Between the two servos in each right-hand hip of a small walker, as seen facing its head, stands one post, which holds a tab of each; four are needed. Take the first servo's upright shaft as datum, with heights from the underside of its tabs. The gap between the cases runs from 17 to 24.5 mm outward.

The first servo's tab rests on the post's top, with its screw 19.8 mm out. The second servo lies on its side; its tab bears on the post's front face, 7 mm ahead of the shaft, with its screw 21.7 mm out and 11.05 mm down. The post stands in a 2 mm deep housing in a floor whose top is 17.1 mm down. A wall, which reaches from the datum level to 14 mm down, is joined to its back. A stalled servo puts 0.13 N m across tab screws 28.4 mm apart. It works indoors and must be repairable by hand.

The screws see 0.13/0.0284 = 4.6 N each, so softwood will hold them. I saw the post from 14 x 7 mm spruce strip. Its 7 mm fit the gap with 0.25 mm to each case, so the servos seat on their tabs alone. Length is 17.1 + 2 = 19.1 mm.

Four holes have to miss each other in this small piece:

- a 1.2 mm pilot, 8 deep, down from the top for the first tab;
- another, 8 deep, from the front for the second tab;
- a 3 mm dowel hole, 5 deep, from the back for the wall;
- the same in the foot for the floor.

At least 1.4 mm of wood stays between any two. The front pilot and the back dowel hole are both blind and on different faces, and the two pilots stand 0.95 mm off the middle of the 7 mm, one to each side, so a half turn does not fit the post to a left hip. That makes this a right-hand piece.

CAD program (CadQuery, mm):

```python
"""Hip post, lying down. The origin is at the datum level, 17.25 mm out from the first servo's shaft; x points down, y to the back and z outward."""

import cadquery as cq

CASE_LENGTH = 22.8
CASE_WIDTH = 11.6
CASE_NEAR = CASE_WIDTH / 2
CASE_FAR = CASE_LENGTH - CASE_NEAR
CASE_MID = (CASE_FAR - CASE_NEAR) / 2
CASE_BELOW = 16.6
TAB_PITCH = 28.4
TAB_SCREWS = (CASE_MID - TAB_PITCH / 2, CASE_MID + TAB_PITCH / 2)
TAPPING_PILOT = 1.2
PILOT_DEPTH = 8
STRIP_THICK, STRIP_WIDTH, STRIP_EDGE = 7, 14, 0.5
SERVO_PLAY = 0.25
FLOOR_PLAY = 0.5
HOUSING_DEPTH = 2
DOWEL_D = 3
DOWEL_DEEP = 5
FLOOR_TOP = -CASE_BELOW - FLOOR_PLAY
POST_X = CASE_FAR + SERVO_PLAY
LIFT_Z = FLOOR_TOP + SERVO_PLAY + CASE_WIDTH / 2
POST_LENGTH = HOUSING_DEPTH - FLOOR_TOP
PILOT_EDGE = TAB_SCREWS[1] - POST_X


def strip(length):
    """A length of the hip strip along x, lying on its wide face."""
    return (
        cq.Workplane("XY")
        .box(length, STRIP_WIDTH, STRIP_THICK, centered=(False, True, False))
        .edges("|X")
        .fillet(STRIP_EDGE)
    )


ALONG_X, BACK_X, ALONG_Y, BACK_Y = (1, 0, 0), (-1, 0, 0), (0, 1, 0), (0, -1, 0)


def end_hole(length):
    return (length, 0, STRIP_THICK / 2), BACK_X, DOWEL_D, DOWEL_DEEP


POST_HOLES = [
    ((STRIP_WIDTH / 2, STRIP_WIDTH / 2, STRIP_THICK / 2), BACK_Y, DOWEL_D, DOWEL_DEEP),
    end_hole(POST_LENGTH),
    ((0, 0, PILOT_EDGE), ALONG_X, TAPPING_PILOT, PILOT_DEPTH),
    ((-LIFT_Z, -STRIP_WIDTH / 2, STRIP_THICK - PILOT_EDGE), ALONG_Y, TAPPING_PILOT, PILOT_DEPTH),
]

member = strip(POST_LENGTH)
for mouth, way, d, depth in POST_HOLES:
    member = member.cut(cq.Workplane(cq.Plane(origin=mouth, normal=way)).circle(d / 2).extrude(depth))

result = member
```
